The microscope of a mask aligner has prisms and lenses in a frame of 8 mm plates that is open at the front. It needs a removable closure against dust and stray light.

Heights count from the floor plate's top face, widths from the centre line.

- Frame: 168 mm wide, roof's top at 181 mm. The side walls' middles lie at ±80 mm, and each wall has M3 threads in its front edge at 6, 66 and 169 mm height.
- The floor's front edge stands 1.5 mm ahead of the frame.
- Binocular head: its flat back, 84 mm wide and reaching down to 136 mm with 18 mm corner radii, lies 1.5 mm ahead of the frame and overlaps the closure, which must not push it off its seat. The seat is 65 mm wide, reaches from the roof down to 138.5 mm and has 6 mm corner radii.
- Two light guide sockets, 15 mm in diameter, stick out at 27 mm height. Each slides between 9 and 30 mm from the centre line.
- An M4 thumb screw passes at 58 mm left, 75 mm high.
- No load beyond handling.
- 30 a year.

The front is flat and carries nothing but two brush strips, so a flat sheet is enough: laser cut from steel DC01, painted white, with no bends.

Its thickness is 1 mm because the binocular head's back lies 1.5 mm ahead of the frame. Paint on both faces adds about 0.15 mm, and the sheet may be 0.1 mm over its size, so the cover stays under 1.3 mm. A 1.5 mm sheet would lift the head up to 0.25 mm off its seat.

The sheet stands above the floor with a 0.3 mm gap. Painted, it lies about 0.4 mm behind the floor's front edge.

A notch 67 mm wide, open at the top, leaves 1 mm round the head's seat and follows its 6 mm corners. The 84 mm wide head covers that gap, about 0.4 mm ahead of the painted sheet.

One slot serves both light guide sockets. It is 19 mm wide, 2 mm clear of each socket, and its rounded ends are centred at ±30 mm, where the sockets stop. Two separate slots would run into each other, since the sockets come within 3 mm.

Beside the sockets the slot alone would leave about 1070 mm² open to dust and stray light. So a black brush strip, 80 mm long, is glued behind each long edge of the slot after painting, with bristles that meet at its mid-height. The strips are 4 mm thick at most, since the sockets' carriages run 4.5 mm behind the sheet.

Six 3.4 mm holes for M3 screws lie over the middles of the side walls. A 4.5 mm hole passes the thumb screw.

The part in build123d (millimetres):

```python
"""Scope front cover, drawn lying flat: x runs across, y up from the floor plate's top face, z out of the front.

The constants' heights count from the bench; foot is the floor plate's top face.
"""

from build123d import *

UP = (0, 0, 1)
CUT = Mode.SUBTRACT
SHEET = 1  # with its paint it stays clear of the binocular head, 1.5 ahead of the frame
CLEAR = {2: 2.4, 2.5: 2.9, 3: 3.4, 4: 4.5, 5: 5.5, 6: 6.6, 8: 9}  # ISO 273 medium


def grid(xs, ys, zs):
    return [(x, y, z) for x in xs for y in ys for z in zs]


def both(v):
    return (-v, v)


def at(point, way=UP):
    return Location(Plane(point, z_dir=way))


BODY_W = 168
BODY_Z = 332
BODY_TOP = 521
BODY_T = 8
BODY_WALL_X = (BODY_W - BODY_T) / 2
COVER_SCREW_Z = (346, 406, 509)
OBJECTIVE_X = 9
OBJECTIVE_TRAVEL = 21
FIBRE_Z = 367
HEAD_Z = 507
RELAY_X = 58
RELAY_Z = 415


def drill(d, depth, points, way=UP):
    """Holes into a face that looks along way."""
    with Locations(*[at(p, way) for p in points]):
        Cylinder(d / 2, depth, align=(Align.CENTER, Align.CENTER, Align.MAX), mode=CUT)


def outline(points, plane=Plane.XY, radius=0):
    turn = sum(a[0] * b[1] - b[0] * a[1] for a, b in zip(points, [*points[1:], points[0]]))
    with BuildSketch(plane) as sketch:
        Polygon(*(points if turn > 0 else points[::-1]), align=None)
        if radius:
            fillet(sketch.vertices(), radius)
    return sketch.sketch


def panel(x, y, plane=Plane.XY, radius=0):
    x, y = (s if isinstance(s, tuple) else both(s / 2) for s in (x, y))
    return outline([(x[0], y[0]), (x[1], y[0]), (x[1], y[1]), (x[0], y[1])], plane, radius)


def slot(a, b, width, plane=Plane.XY):
    with BuildSketch(plane) as sketch:
        SlotCenterPoint(((a[0] + b[0]) / 2, (a[1] + b[1]) / 2), b, width)
    return sketch.sketch


foot = BODY_Z + BODY_T
with BuildPart() as cover:
    extrude(panel(BODY_W, (0.3, BODY_TOP - foot), radius=1), SHEET)
    extrude(panel(67, (HEAD_Z - 29.5 - foot, BODY_TOP), radius=6), SHEET, mode=CUT)
    reach = OBJECTIVE_X + OBJECTIVE_TRAVEL
    extrude(slot((-reach, FIBRE_Z - foot), (reach, FIBRE_Z - foot), 19), SHEET, mode=CUT)  # brush strips, glued behind its long edges, close it round the sockets
    drill(CLEAR[3], SHEET, grid(both(BODY_WALL_X), [z - foot for z in COVER_SCREW_Z], [SHEET]))
    drill(CLEAR[4], SHEET, [(-RELAY_X, RELAY_Z - foot, SHEET)])

result = cover.part
```
